- Forms the bottom and lower front of the housing round a wire feeder's motor. 600 a year.
- Datum: the motor's axis and the outer face of the feeder's 6 mm side plate. Sizes: inward from that face, rearward, up.
- The side plate ends 45 in front and 48 below the axis. It has M3 threads in its bottom edge, 3 inward, at −27 and 17 rearward, and one in its front edge, 3 inward, 38 below.
- A fixed bracket closes the rear at 35.
- A removable lid closes the top and upper front; its lower edge is 29.5 below the axis.
- The lid's latch is screwed to this piece with two M3 screws, 29.5 and 44.5 inward, 38 below.
- A 12 mm cable plug hangs through the bottom, 20 inward, −33 rearward. Its cable must not chafe.
- Room: 61 inward, 2 short of a neighbouring cover that stands at 63; that side may stay open. Flux fumes.

The side plate, bracket and lid close the outer side, the rear, the top and the upper front, and the inward side may stay open. So this piece needs only two faces: a bottom and a short front. One fold in 1 mm stainless sheet gives both. Left bare, it has no paint for flux to lift, and tumbling takes the burr off its edges.

It is 54 mm wide, 7 mm inside the limit. The bottom lies against the side plate's lower edge and stops 0.5 mm short of the bracket. The front rises to 30.5 mm below the axis, leaving a 1 mm seam under the lid.

A 1 mm sheet is too thin for a useful M3 thread, so the latch screws go into two pressed-in clinch nuts. These must be the hardened kind made for stainless sheet, as common ones are too soft to bite into it. The other three screws pass through into the side plate.

The plug's hole is 14 mm. The plug passes through it with 1 mm all round, and its solid collar stays in the hole, so the cable itself never meets the sheet's edge.

The model, in FreeCAD:

```python
"""Left feeder tray."""

import math

import FreeCAD as App
import Part
from FreeCAD import Vector

FORE = Vector(0, -1, 0)
DOWN = Vector(0, 0, -1)


def pair(half, middle=0):
    return middle - half, middle + half


CLEAR = {3: 3.4, 4: 4.5, 5: 5.5, 6: 6.6, 8: 9}
CLINCH = {3: (4.2, 6.3, 1.5), 4: (5.4, 7.9, 2)}  # shank, body, height
THIN = 1  # bare stainless, bent at a radius of its thickness
FEEDER_W = 54
FEEDER_Y = (-45, 35)
FEEDER_Z = (-48, 41)
FEEDER_T = 6
LID_SEAM = -30
LATCH_X = -37
LATCH_SCREWS = (pair(7.5), -38)
TRAY_SCREW_Y = pair(22, -5)
IRON_SOCKET = (-20, -33, -16)
IRON_PLUG = (12, 43)


def bend(x, y, z, radius):
    """Quarter arc about (y, z), from its fore end to its low end."""
    d = radius * math.sqrt(0.5)
    return Part.Arc(Vector(x, y - radius, z), Vector(x, y - d, z - d), Vector(x, y, z - radius)).toShape()


def holes(way, points, d, depth):
    """Cutters for holes into the face that looks this way."""
    return [Part.makeCylinder(d / 2, depth, Vector(*p), way * -1) for p in points]


face, under = FEEDER_Y[0] - THIN, FEEDER_Z[0] - THIN
top, back = LID_SEAM - 0.5, FEEDER_Y[1] - 0.5

# Bent sheet
bend_y, bend_z = face + 2 * THIN, under + 2 * THIN
outer = bend(-FEEDER_W, bend_y, bend_z, 2 * THIN)
inner = bend(-FEEDER_W, bend_y, bend_z, THIN)
profile = Part.Wire([
    Part.makePolygon([Vector(-FEEDER_W, y, z) for y, z in
                      [(face + THIN, bend_z), (face + THIN, top), (face, top), (face, bend_z)]]).Edges[i]
    for i in range(3)
] + [outer] + [
    Part.makePolygon([Vector(-FEEDER_W, y, z) for y, z in
                      [(bend_y, under), (back, under), (back, under + THIN), (bend_y, under + THIN)]]).Edges[i]
    for i in range(3)
] + [inner])
tray = Part.Face(profile).extrude(Vector(FEEDER_W, 0, 0))

cutters = holes(DOWN, [(-FEEDER_T / 2, y, under) for y in TRAY_SCREW_Y], CLEAR[3], THIN)
cutters += holes(DOWN, [(*IRON_SOCKET[:2], under)], IRON_PLUG[0] + 2, THIN)  # the iron's plug stands in this hole, so its lead never meets the edge
cutters += holes(FORE, [(-FEEDER_T / 2, face, LATCH_SCREWS[1])], CLEAR[3], THIN)
cutters += holes(FORE, [(LATCH_X + x, face, LATCH_SCREWS[1]) for x in LATCH_SCREWS[0]], CLINCH[3][0], THIN)
tray = tray.cut(cutters)

result = tray.mirror(Vector(0, 0, 0), Vector(1, 0, 0))
Part.show(result)
```
